A spraying drone stands on two skids whose legs lean outward. This part ties a left leg to a right one, so that they don't spread on landing.

Measured from its middle:
- The leg axes cross its line at 283.2 mm on each side.
- A tee on each leg has a round socket of 28 mm bore, which runs from 203 to 258 mm. The tee is in two halves, which its bolts clamp round this part.
- Two M5 bolts cross each socket at 221.2 and 245.2 mm. All four are parallel and square to the axis.
- On one of the two pieces, slit collars of 28 mm bore clamp at 187 mm.

Standing with a full tank, the legs pull it with about 320 N; allow 1 kN for a hard landing. It lives in spray mist and is hosed down. 2,000 are needed a year.

This is a plain tie between two sockets, so a straight round tube does the job. The sockets and collars fix its outside at 28 mm. I saw it from drawn 6061-T6 with a wall of 1.5 mm and anodise it against the chemicals.

The length is 514.3 mm, which leaves 1 mm before each socket's floor, so the bolts and not the ends set the legs' distance. Four 5.3 mm cross holes take the M5 bolts; a jig drills them parallel.

The weakest section is at a hole: 125 mm² of tube less 16 mm² leaves 109 mm², and 1 kN gives 9 MPa. Bearing on the bolts matters more. With 500 N on each, over two walls of 1.5 mm and a 5 mm bolt, it is 33 MPa, still low for this alloy.

CAD program (build123d, mm):

```python
"""Brace."""

import math
from collections import namedtuple
from build123d import *

ARM_Z = 767
NODE_H = 41
LEG_LEAN = 27
LEG_TOP_X = 242
BRACE_Z = 415
BRACE_D = 28
BRACE_WALL = 1.5
BRACE_IN = 26
BRANCH_BOLTS = (38, 62)
X = Vector(1, 0, 0)
Y = Vector(0, 1, 0)
SIDES = (-1, 1)
CUT = Mode.SUBTRACT
SMALL_LEAD_IN = 0.5


def cos(angle):
    return math.cos(math.radians(angle))


def tan(angle):
    return math.tan(math.radians(angle))


def outline(points):
    """A sketch through points (x, y) or (x, y, corner radius)."""
    anticlockwise = sum(a[0] * b[1] - a[1] * b[0] for a, b in zip(points, points[1:] + points[:1])) > 0
    with BuildSketch() as sketch:
        Polygon(*[p[:2] for p in points[::1 if anticlockwise else -1]], align=None)
        for p in points:
            if len(p) > 2:
                fillet(sketch.vertices().sort_by_distance((*p[:2], 0))[0], p[2])
    return sketch.sketch


def turned(profile, on=Plane.XY, angle=360):
    """The profile (radius, height) revolved about the plane's normal."""
    return Solid.revolve(outline(profile).face().moved(Plane.XZ.location), angle, Axis.Z).moved(on.location)


Bore = namedtuple("Bore", "at along d depth tap tap_depth ream countersink pitch", defaults=(0, 0, 0, 0, 0))


def drilled(bores):
    """What drill, tap, reamer and countersink take out."""
    tools = []
    for b in bores:
        r, wide = (b.ream or b.d) / 2, max(b.tap, b.ream, b.d) / 2
        mouth = [(b.countersink / 2 + 2, -2), (wide, b.countersink / 2 - wide)] if b.countersink else [(wide, -2)]
        thread = [(wide, b.tap_depth), (r, b.tap_depth)] if b.tap else []
        tools.append(turned([(0, -2), *mouth, *thread, (r, b.depth), (0, b.depth + 0.6 * r)], Plane(b.at, z_dir=b.along)))
    return tools


def end_chamfer(at, along, d):
    """The chamfer on the end of a tube that runs along from there."""
    r = d / 2
    return turned([(r - SMALL_LEAD_IN - 0.2, -0.2), (r + 0.2, -0.2), (r + 0.2, SMALL_LEAD_IN + 0.2)], Plane(at, z_dir=along))


def leg_at(z):
    """How far a leg's axis lies from the centre at that height, in X and in Y."""
    return (LEG_TOP_X + (ARM_Z - NODE_H - z) * tan(LEG_LEAN)) * cos(45)


def across(at, half):
    return Bore(Vector(at) + Y * half, -Y, 5.3, 2 * half + 1)


BRACE_HALF = leg_at(BRACE_Z) - BRACE_IN
BRACE_BORES = [across((side * (leg_at(BRACE_Z) - x), 0, 0), BRACE_D / 2) for side in SIDES for x in BRANCH_BOLTS]
d = BRACE_D
wall = BRACE_WALL
x0 = -BRACE_HALF
x1 = BRACE_HALF
bores = BRACE_BORES
chamfered = False

with BuildPart() as part:
    with BuildSketch(Plane.YZ.offset(x0)):
        Circle(d / 2)
        Circle(d / 2 - wall, mode=CUT)
    extrude(amount=x1 - x0)
    if chamfered:
        add([end_chamfer(X * x0, X, d), end_chamfer(X * x1, -X, d)], mode=CUT)
    if bores:
        add(drilled(bores), mode=CUT)

result = part.part
```
